After a fitter saws our 480 V comb busbar, its end must be made touch-safe by hand. One shape should suit both ends; 40,000 a year.

Datum: sawn face x = 0, bar toward -x; y = 0 mid-plane; z = 0 the bar's underside.

- The housing is 20 mm wide, its roof at z = 28.5 and 2 mm thick.
- Copper strips 1.5 mm thick end flush at y = 0 (z 13.2 to 25.2) and ±6.5 (z 11.2 to 23.2).
- Partitions 1.5 mm thick at y = ±3.25 hang to z = 7 and reach about 90 °C at full load. Ribs 1 mm thick join them to the strips, at z = 19.2 on the inner side and 12.2 on the outer.
- A wall 0.7 mm thick crosses the bar at x = -3.8 to -4.5, its top at z = 4.2, with free space behind it at y = -4.8 to 1.2. It can shift 0.6 mm either way along x, as the bar grows with heat.

Phases need 5.5 mm through air. Hold against 15 N, yet release by hand for the next cut. Stay within x = 10 and y = ±13.

The air gap decides the inside. Flush strips are only 5 mm apart, face to face, so four fins 1.2 mm thick reach 8 mm into the chambers, one on each side of each partition. They stop 0.2 mm short of the ribs and lengthen the air path to nearly 9 mm. They also keep the cap square.

Outside is a three-sided hood that overlaps the housing by 5 mm with 0.2 mm play, on a 2 mm end plate. Webs stop the sawn face 3 mm before the plate, so the cap ends at x = 5.

A latch 5 mm wide and 1.4 mm thick passes over the cross wall and hooks 1 mm down behind it, with 0.8 mm to spare. The wall's shift can take 0.6 mm of that and leaves 0.2 mm for an uneven cut, so an end left longer must be filed back. The catch slopes at 75°, so a firm pull frees it. I estimate 20 N, to be tested. Three small friction ribs at sides and roof take up the play.

It is injection moulded in flame-retardant PC-ABS, of a grade rated for the partitions' 90 °C, drafted along x, with one slide under the latch.

The part in build123d (millimetres):

```python
"""End cap. Hood on an end plate; x = 0 meets the end of the housing, which lies toward -x."""

from math import radians, tan
from build123d import *

DEPTH = 20
HEIGHT = 28.5
WALL = 2.0  # the housing's roof
FLOOR = 1.6  # of the bar
PARTITION = 1.5
WEB = 1.0  # the housing's ribs
PLAY = 0.1  # the friction ribs sink so far into the hood
SLACK = 0.3  # against an extruded size
DRAFT = 0.6
HOOK_LAND = 0.3
LAYER = 6.5  # from spine to spine
SPINE_H = 12  # 18 mm2
SPINE_TOP = 25.2  # of the middle spine
SPINE_DROP = 2  # the outer spines stand so much lower
SPIGOT_H = 4.2  # top of the cross wall
CAP_L = 10
CAP_PLATE = 2
CAP_WALL = 1.2
CAP_R = 0.5
HOOD_Z, PLATE_Z = -0.5, -3.5  # lower edges
CAP_OVER = 5  # length on the housing
CAP_PLAY = 0.2  # a side
FIN_L, FIN_Z, FIN_LEAD = 8, 8.5, 0.3  # reach into the chambers, lower edge, chamfer
GRIP, ROOF_GRIP, GRIP_W, GRIP_LEAD = 0.15, 0.1, 0.8, 2  # friction ribs
GRIP_Z = 25.5  # near the roof, where the profile holds its width best
LATCH_W, LATCH_T, LATCH_Y = 5, 1.4, -2  # in the free space behind the cross wall
LATCH_L, LATCH_REACH = 8, 5.6  # to its tip and its hook's crest, with 0.8 to spare for growth and sawing
LATCH_HOOK, LATCH_ANGLE = 1, 75  # the catch holds an estimated 20 N; a harder pull frees the cap for the next cut
SIDE = DEPTH / 2
CEILING = HEIGHT - WALL
INNER_RIB_Z = SPINE_TOP - SPINE_H / 2
OUTER_RIB_Z = SPINE_TOP - SPINE_DROP - SPINE_H + WEB
LIP_Z = FLOOR + SLACK
CAP_ROOM = CAP_L - CAP_OVER - CAP_PLATE


def span(width, low, high, inset=0):
    """Corners of a rectangle that is centred across and runs from low to high."""
    half = width / 2 - inset
    return [(-half, low + inset), (half, low + inset), (half, high - inset), (-half, high - inset)]


def rib(face, grip):
    """Side view of a friction rib in the cap, with its lead-in."""
    root = face + CAP_PLAY + PLAY
    return [(CAP_ROOM, face - grip), (CAP_ROOM, root), (-CAP_OVER, root), (GRIP_LEAD - CAP_OVER, face - grip)]


side, roof = SIDE + CAP_PLAY, HEIGHT + CAP_PLAY
inside = Plane.YZ.offset(CAP_ROOM)
with BuildPart() as cap:
    with BuildSketch(inside) as plate:
        Polygon(span(2 * (side + CAP_WALL), PLATE_Z, roof + CAP_WALL), align=None)
        fillet(plate.vertices(), CAP_R)
    extrude(amount=CAP_PLATE, taper=DRAFT)
    fillet(cap.edges().group_by(Axis.X)[-1], CAP_R / 2)
    with BuildSketch(inside) as hood:
        Polygon(span(2 * (side + CAP_WALL), HOOD_Z, roof + CAP_WALL), align=None)
        Polygon(span(2 * side, HOOD_Z, roof), align=None, mode=Mode.SUBTRACT)
        fillet(hood.vertices().sort_by(Axis.Y)[-4:], CAP_R)
    extrude(amount=CAP_PLATE - CAP_L, taper=DRAFT)
    # Floor, open under the latch, and two webs; the sawn face stops on them
    astride = (PARTITION + CAP_WALL) / 2 + CAP_PLAY
    with BuildSketch(inside):
        with GridLocations(LAYER + 2 * astride, 0, 2, 1):
            Polygon(span(CAP_WALL, FIN_Z, roof + CAP_WALL / 2), align=None)
        Polygon(span(2 * side + CAP_WALL, LIP_Z, LIP_Z + CAP_WALL), align=None)
        with Locations((LATCH_Y, 0)):
            Polygon(span(LATCH_W + 2 * WEB, 0, SPIGOT_H), align=None, mode=Mode.SUBTRACT)
    extrude(amount=-CAP_ROOM, taper=DRAFT)
    # Fins astride each partition part the spines where they are sawn flush, and keep the cap square
    clear = WEB / 2 + CAP_PLAY
    with BuildSketch(inside):
        with GridLocations(LAYER + 2 * astride, 0, 2, 1):
            Polygon(span(CAP_WALL, OUTER_RIB_Z + clear, CEILING), align=None)
        with GridLocations(LAYER - 2 * astride, 0, 2, 1):
            Polygon(span(CAP_WALL, FIN_Z, INNER_RIB_Z - clear), align=None)
    extrude(amount=-CAP_ROOM - FIN_L, taper=DRAFT)
    chamfer(cap.edges().group_by(Axis.X)[0], FIN_LEAD)
    # The latch hooks behind the cross wall
    crest = SPIGOT_H - LATCH_HOOK
    with BuildSketch(inside):
        with Locations((LATCH_Y, 0)):
            Polygon(span(LATCH_W, FLOOR, SPIGOT_H + LATCH_T), align=None)
    extrude(amount=-CAP_ROOM - LATCH_L, taper=DRAFT)
    with BuildSketch(Plane.XZ.offset(-LATCH_Y)) as relief:
        Polygon((CAP_ROOM, SPIGOT_H), (LATCH_HOOK / tan(radians(LATCH_ANGLE)) - LATCH_REACH, SPIGOT_H),
                (-LATCH_REACH, crest), (-LATCH_REACH - HOOK_LAND, crest), (-LATCH_L, SPIGOT_H + 2 * CAP_PLAY),
                (-LATCH_L, FLOOR), (CAP_ROOM, FLOOR), align=None)
        fillet(relief.vertices().sort_by_distance((CAP_ROOM, SPIGOT_H))[0], CAP_R)
    extrude(amount=(LATCH_W + WEB) / 2, both=True, mode=Mode.SUBTRACT)
    # Two friction ribs spring the side walls apart; a third pinches the roof against the fins
    with BuildSketch(Plane.XY.offset(GRIP_Z)):
        Polygon(rib(SIDE, GRIP), align=None)
        mirror(about=Plane.XZ)
    with BuildSketch(Plane.XZ):
        Polygon(rib(HEIGHT, ROOF_GRIP), align=None)
    extrude(amount=GRIP_W / 2, both=True)

result = cap.part
```
